- Closes the lower end of a spring can, takes the thrust of two nested springs, and holds the rod's guide bush.
- Datum: the can's end face, with distances into the can.
- Can: 260 outside, 230 bore, with twelve M8 threads on a 245 circle.
- Outer spring: 220 outside, 170 inside, stands at 4. Inner spring: 160 outside, 124 inside, stands at 12. Both must stay centred.
- A 2 mm liner stands in the can's bore and ends at 4.
- Guide bush: 65.04 body, pressed in from outside, with an 85 flange on the outer face.
- Thrust: 15.1 kN from the outer spring, 7.5 from the inner one.
- Room outside the can: 40.
- The springs need greasing in service.
- 800 a year.

Everything here is round and concentric, so it is one turned piece of S355, drilled and painted.

Its inner side is a stair. A 229 step enters the can by 4 and centres the piece; its face carries the outer spring and the liner's edge. A 168 step, 8 high, centres the outer spring and carries the inner one. A 122 step, 16 high, centres that. Each step has 2 mm of play in its spring, enough for hot-coiled wire.

The flange is 260 across and 25 thick. Twelve M8 screws share the thrust of 22.6 kN, or 1.9 kN each.

The 65 bore runs straight through, 53 long with the steps, and gives the bush a long press fit. Two M8 threads on a 106 circle, between the bore and the smallest step's edge, take grease to the springs and are plugged after.

CAD program (CadQuery, mm):

```python
"""Can end. z = 0 is the can's end face, and z points out of the can, so the steps inside it lie at negative z."""

import cadquery as cq

CLEARANCE = {3: 3.4, 4: 4.5, 5: 5.5, 6: 6.6, 8: 9, 10: 11, 12: 13.5, 16: 17.5, 20: 22}

CAN_D = 260
CAN_WALL = 15
OUTER_SPRING, INNER_SPRING = (220, 25), (160, 18)  # outside diameter, wire
OUTER_PILOT, INNER_PILOT = (outside - 2 * wire - 2 for outside, wire in (OUTER_SPRING, INNER_SPRING))  # steps that centre the springs' ends on this piece
OUTER_SEAT, SEAT_STEP, PILOT_H = 4, 8, 16
SPIGOT_D = CAN_D - 2 * CAN_WALL - 1
BORE_D = 65
START, END = -OUTER_SEAT - SEAT_STEP - PILOT_H, 25
EDGE = 1  # chamfer of the outer corners
CAN_SCREW = 8
GREASE_D, GREASE_CIRCLE = 8, 106  # for the springs

# (radius, z) of the half section
points = [
    (INNER_PILOT / 2 - EDGE, START),
    (INNER_PILOT / 2, START + EDGE),
    (INNER_PILOT / 2, -OUTER_SEAT - SEAT_STEP),
    (OUTER_PILOT / 2 - EDGE, -OUTER_SEAT - SEAT_STEP),
    (OUTER_PILOT / 2, -OUTER_SEAT - SEAT_STEP + EDGE),
    (OUTER_PILOT / 2, -OUTER_SEAT),
    (SPIGOT_D / 2 - EDGE, -OUTER_SEAT),
    (SPIGOT_D / 2, -OUTER_SEAT + EDGE),
    (SPIGOT_D / 2, 0),
    (CAN_D / 2 - EDGE, 0),
    (CAN_D / 2, EDGE),
    (CAN_D / 2, END - EDGE),
    (CAN_D / 2 - EDGE, END),
    (BORE_D / 2 + EDGE, END),
    (BORE_D / 2, END - EDGE),
    (BORE_D / 2, START + EDGE),
    (BORE_D / 2 + EDGE, START),
]

result = (
    cq.Workplane("XZ")
    .polyline(points)
    .close()
    .revolve(360, (0, 0, 0), (0, 1, 0))
    .faces(">Z")
    .workplane(origin=(0, 0, END))
    .polarArray((CAN_D - CAN_WALL) / 2, 0, 360, 12)
    .hole(CLEARANCE[CAN_SCREW])
    .faces(">Z")
    .workplane(origin=(0, 0, END))
    .polarArray(GREASE_CIRCLE / 2, 0, 360, 2)
    .hole(GREASE_D)
)
```
